A cable head's wiring has to stay reachable for service, behind a lid that a technician can take off. Datum: the housing's rim plane z = 0, +z into the housing, x toward the cable, origin on the centre of the round end; mm.
- Rim: D-shaped, radius 25.5, sides straight to x = 47, end bowed to x = 53, wall 2. The bowed end has no wall: it is the mouth for the cable and the screwdriver.
- Round end: a window 6.4 wide from z = 12.8 to 16.2, where the inner wall is at radius 23.3.
- Bulkhead: inner face x = 40. Two 2.9 mm tapping screws come through it along x at y ±19.5, z = 3.5, and reach x = 32.3.
- The bulkhead's cable slot, centred at y = 6.5, is 11 wide at z = 12 and widens to 12.3 at the rim, where it is open. It holds an 11 mm bushing centred at z = 12, whose 14 mm collar stands behind the bulkhead from x = 37.5 to 39.5. Close the rest of it.
- A cable saddle's ears reach x = 34.5, y = 19, at z = 6.5, with their corners cut off by 4 mm at 45°.
- Flame rating V-0, 120 °C, 3,000 a year.

The window and the two screws suggest a hook at one end and screws at the other. The cover is moulded in PC V0, as a 2 mm plate with the rim's outline.

The hook is 1.5 mm thick and 13 mm long up to its catch. Its barb has to spring in by about 1.0 mm at its edges, where the round wall is nearest, so the strain is 1.5 × 1.5 × 1.0 / 13² = 1.3 %. The locating lip, 1.2 mm thick and 3 mm high, is cut away beside the hook so that the hook can bend.

Two lugs stand against the bulkhead. Each is 8 mm long, which takes the last 7.7 mm of its screw, and 6.5 mm high, with rounded top edges next to the saddle's ears. A tongue fills the cable slot below the bushing and up its sides to z = 9. Above that a gap of up to 1 mm is left on each side, and the bushing's collar covers it. The barb and the screw holes are formed by slides.

The model, in FreeCAD:

```python
"""Cover. The housing's rim plane is at z = -23 here; add 23 for the brief's z."""

from math import atan2, cos, pi, radians, sin, sqrt, tan
import FreeCAD as App
import Part
from FreeCAD import Vector

WALL, PLAY = 2, 0.2
DRAFT, FINE_DRAFT = 1, 0.5
PILOT_D = 2.5
BOSS_D = 6
HEAD_R, HEAD_DEPTH, TAIL_CORNER, TAIL_END = 25.5, 23, 47, 53
BULKHEAD_X = 42
CABLE_Y, CABLE_Z = 6.5, -11
BUSH_D = 11
HOOK_X, HOOK_W, HOOK_T, HOOK_L, HOOK_H, BARB = -22.8, 6, 1.5, 13, 3, 1.3
COVER_SCREW_Y = 19.5
COVER_SCREW_Z = -19.5
COVER_LUG_L = 8
COVER_SCREWS = [(s * COVER_SCREW_Y, COVER_SCREW_Z) for s in (1, -1)]
LIP_T, LIP_H = 1.2, 3


def lean(height, angle=FINE_DRAFT):
    return height * tan(radians(angle))


def head_outline(z, inset=0, offset=0):
    """The head's D shape; with an inset, what lies behind the bulkhead."""
    r = HEAD_R - inset
    # Centre of the corner fillet, and the direction in which it meets the end
    fy = r - 1
    if inset:
        fx, a = BULKHEAD_X - inset - 1, 0
    else:
        sagitta = TAIL_END - TAIL_CORNER
        tail_r = (r**2 + sagitta**2) / (2 * sagitta)
        run = sqrt((tail_r - 1)**2 - fy**2)
        fx, a = TAIL_END - tail_r + run, atan2(fy, run)
    r, f = r - offset, 1 - offset
    mid = (a + pi / 2) / 2
    ex, ey = fx + f * cos(a), fy + f * sin(a)
    mx, my = fx + f * cos(mid), fy + f * sin(mid)

    if inset:
        end = Part.LineSegment(Vector(ex, -ey, z), Vector(ex, ey, z))
    else:
        end = Part.Arc(Vector(ex, -ey, z), Vector(TAIL_END - offset, 0, z), Vector(ex, ey, z))
    curves = [
        Part.Arc(Vector(0, r, z), Vector(-r, 0, z), Vector(0, -r, z)),
        Part.LineSegment(Vector(0, -r, z), Vector(fx, -r, z)),
        Part.Arc(Vector(fx, -r, z), Vector(mx, -my, z), Vector(ex, -ey, z)),
        end,
        Part.Arc(Vector(ex, ey, z), Vector(mx, my, z), Vector(fx, r, z)),
        Part.LineSegment(Vector(fx, r, z), Vector(0, r, z)),
    ]
    return Part.Wire([c.toShape() for c in curves])


def drafted_head(height, inset=0, angle=DRAFT):
    """The head's outline, drawn out from the inside face of the cover."""
    return Part.makeLoft([head_outline(-HEAD_DEPTH, inset),
                          head_outline(height - HEAD_DEPTH, inset, lean(abs(height), angle))], True, True)


def drafted_block(x0, x1, y0, y1, height, angle=DRAFT):
    """A block with drafted sides, standing on the inside face of the cover."""
    wires = []
    for z, d in ((-HEAD_DEPTH, 0), (height - HEAD_DEPTH, lean(height, angle))):
        wires.append(Part.makePolygon([Vector(x0 + d, y0 + d, z), Vector(x1 - d, y0 + d, z),
                                       Vector(x1 - d, y1 - d, z), Vector(x0 + d, y1 - d, z),
                                       Vector(x0 + d, y0 + d, z)]))
    return Part.makeLoft(wires, True, True)


def cable_slot(inset=0):
    """The U in the bulkhead, in y and z."""
    r, deep = BUSH_D / 2 - inset, HEAD_DEPTH + CABLE_Z
    foot = r + lean(deep, 3)
    left = Vector(BULKHEAD_X, CABLE_Y - r, CABLE_Z)
    right = Vector(BULKHEAD_X, CABLE_Y + r, CABLE_Z)
    low_left = Vector(BULKHEAD_X, CABLE_Y - foot, CABLE_Z - deep)
    low_right = Vector(BULKHEAD_X, CABLE_Y + foot, CABLE_Z - deep)
    curves = [
        Part.Arc(right, Vector(BULKHEAD_X, CABLE_Y, CABLE_Z + r), left),
        Part.LineSegment(left, low_left),
        Part.LineSegment(low_left, low_right),
        Part.LineSegment(low_right, right),
    ]
    return Part.Face(Part.Wire([c.toShape() for c in curves]))


catch, top = HOOK_L - HEAD_DEPTH, HOOK_L + HOOK_H - HEAD_DEPTH
points = [(HOOK_X, -HEAD_DEPTH), (HOOK_X + HOOK_T + 0.6, -HEAD_DEPTH), (HOOK_X + HOOK_T, 1 - HEAD_DEPTH), (HOOK_X + 1.1, top),
          (HOOK_X, top), (HOOK_X - BARB, catch + 0.6), (HOOK_X - BARB, catch), (HOOK_X, catch)]
profile = Part.makePolygon([Vector(x, -HOOK_W, z) for x, z in points + points[:1]])
hook = Part.Face(profile).extrude(Vector(0, 2 * HOOK_W, 0))
hook = hook.common(drafted_block(-HEAD_R, HEAD_R, -HOOK_W / 2, HOOK_W / 2, HEAD_DEPTH, FINE_DRAFT))

cover = drafted_head(-WALL)
cover = cover.makeFillet(0.8, [e for e in cover.Edges if e.CenterOfMass.z < -HEAD_DEPTH - WALL + 0.01])

# Locating lip, cut away beside the hook
lip = drafted_head(LIP_H, WALL + PLAY)
lip = lip.cut(drafted_head(LIP_H, WALL + PLAY + LIP_T, -DRAFT))
lip = lip.cut(drafted_block(HOOK_X - HOOK_W / 2, HOOK_X + HOOK_W / 2,
                            -HOOK_W / 2 - WALL, HOOK_W / 2 + WALL, LIP_H, -DRAFT))

# Screw lugs against the bulkhead, with their pilot holes
lugs = []
lug_h = HEAD_DEPTH + COVER_SCREW_Z + BOSS_D / 2
for y, _ in COVER_SCREWS:
    lug = drafted_block(BULKHEAD_X - WALL - COVER_LUG_L, BULKHEAD_X - WALL, y - BOSS_D / 2, y + BOSS_D / 2, lug_h)
    long_edges = [e for e in lug.Edges
                  if e.CenterOfMass.z > lug_h - HEAD_DEPTH - 0.01 and e.Length > BOSS_D]
    lugs.append(lug.makeFillet(2.5, long_edges))
cover = cover.fuse([lip] + lugs).removeSplitter()
for y, z in COVER_SCREWS:
    cover = cover.cut(Part.makeCone(PILOT_D / 2, PILOT_D / 2 - lean(COVER_LUG_L), COVER_LUG_L,
                                    Vector(BULKHEAD_X - WALL, y, z), Vector(-1, 0, 0)))

# Tongue that shuts the cable slot
tongue_x = BULKHEAD_X - WALL / 2 - 0.4
tongue = drafted_block(tongue_x - WALL / 2, tongue_x + WALL / 2,
                       CABLE_Y - BUSH_D / 2 - 1, CABLE_Y + BUSH_D / 2 + 1, HEAD_DEPTH + CABLE_Z - 3)
tongue = tongue.common(cable_slot(PLAY).extrude(Vector(-2 * WALL, 0, 0)))
tongue = tongue.cut(Part.makeCylinder(BUSH_D / 2, 2 * WALL, Vector(BULKHEAD_X, CABLE_Y, CABLE_Z), Vector(-1, 0, 0)))

result = cover.fuse([hook, tongue]).removeSplitter()
Part.show(result)
```
